A 24 GHz radar under a spraying drone measures height over the crop with an antenna that spins at 900 rpm, and this part is the housing over it. It joins a PC-ABS base for good, watertight, at a flat, round rim 104 mm across; inside the rim a lip, 2 mm high, 100 mm across at its root and 99.8 mm at its top, stands up to centre it. Measured from that rim, the antenna reaches 100 mm along the axis and sweeps a circle 81 mm across. The tank's floor runs 58 mm from the axis, and the wall of its deeper rear part 66 mm. Radar waves must pass through the sides, while pesticide, stones and rinsing strike from outside. The yearly number is 5,000.

Metal would blind the radar, and the joint must be permanent and tight. PC-ABS, the same plastic as the base, can be welded to it by ultrasound, and it is tough against stones. Some pesticides carry solvents that crack PC-ABS under stress, so a welded housing has to be tested with the sprays in use.

The shape is a deep cup, 114 mm long, injection moulded over one core and gated in the middle of the closed end, so that the plastic runs evenly down all sides and drives the air out at the rim. A recess there, 0.6 mm deep, keeps the gate's stub below the surface. A cup this deep needs draft to come off the core, so the outside narrows from 104 mm at the rim to about 99 mm at the closed end. That still leaves about 7 mm round the antenna, and 11 mm or more beyond its tip. The end's edge is rounded by 10 mm outside and 8 mm inside, which keeps the wall even there.

The side wall is 2 mm thick. Two millimetres is close to a quarter wave in this plastic at 24 GHz, so some of the signal is reflected. I accept that for a light wall, but the radar's range has to be tested through it.

The base's rim is flat, and ultrasound needs a narrow ridge that melts first; between two flat rims the seam couldn't be trusted to keep water out. So this rim has a ridge all round in the middle of the wall, 0.5 mm high and 0.6 mm wide at its root, which melts and spreads between the rims. A bore of 100 mm would have no play at the lip's root, so over the 3 mm next to the rim it widens to 100.2 mm, which leaves 0.1 mm all round.

The part in CadQuery (millimetres):

```python
"""Radome. Its rim lies at z = 18, and its closed end at z = 132."""

import math
import cadquery as cq

RADAR_R = 52
RADAR_BASE_H = 18
RADAR_L = 132
RADAR_WALL = 2
RIDGE_H, RIDGE_W = 0.5, 0.6  # melts first, when the rim is welded to the base
MOUTH_H, FIT = 3, 0.1  # the bore widens toward the rim, to slip over the base's lip


def slope(degrees):
    return math.tan(math.radians(degrees))


r, w = RADAR_R, RADAR_WALL
tip = r - (RADAR_L - RADAR_BASE_H) * slope(1.2)
dome = (
    cq.Workplane("XZ")
    .polyline([
        (r, RADAR_BASE_H),
        (tip, RADAR_L),
        (21, RADAR_L),
        (20, RADAR_L - 0.6),
        (0, RADAR_L - 0.6),
        (0, RADAR_L - w - 0.3),
        (tip - w, RADAR_L - w - 0.3),
        (r - w, RADAR_BASE_H + MOUTH_H),
        (r - w + FIT, RADAR_BASE_H),
        (r - (w + RIDGE_W) / 2, RADAR_BASE_H),
        (r - w / 2, RADAR_BASE_H - RIDGE_H),
        (r - (w - RIDGE_W) / 2, RADAR_BASE_H),
    ])
    .close()
    .revolve(360, (0, 0, 0), (0, 1, 0))
)
dome = dome.edges(">Z").edges(cq.selectors.RadiusNthSelector(-1)).fillet(10)
dome = dome.edges(cq.selectors.NearestToPointSelector((0, 0, RADAR_L - w - 0.3))).fillet(8)

result = dome
```
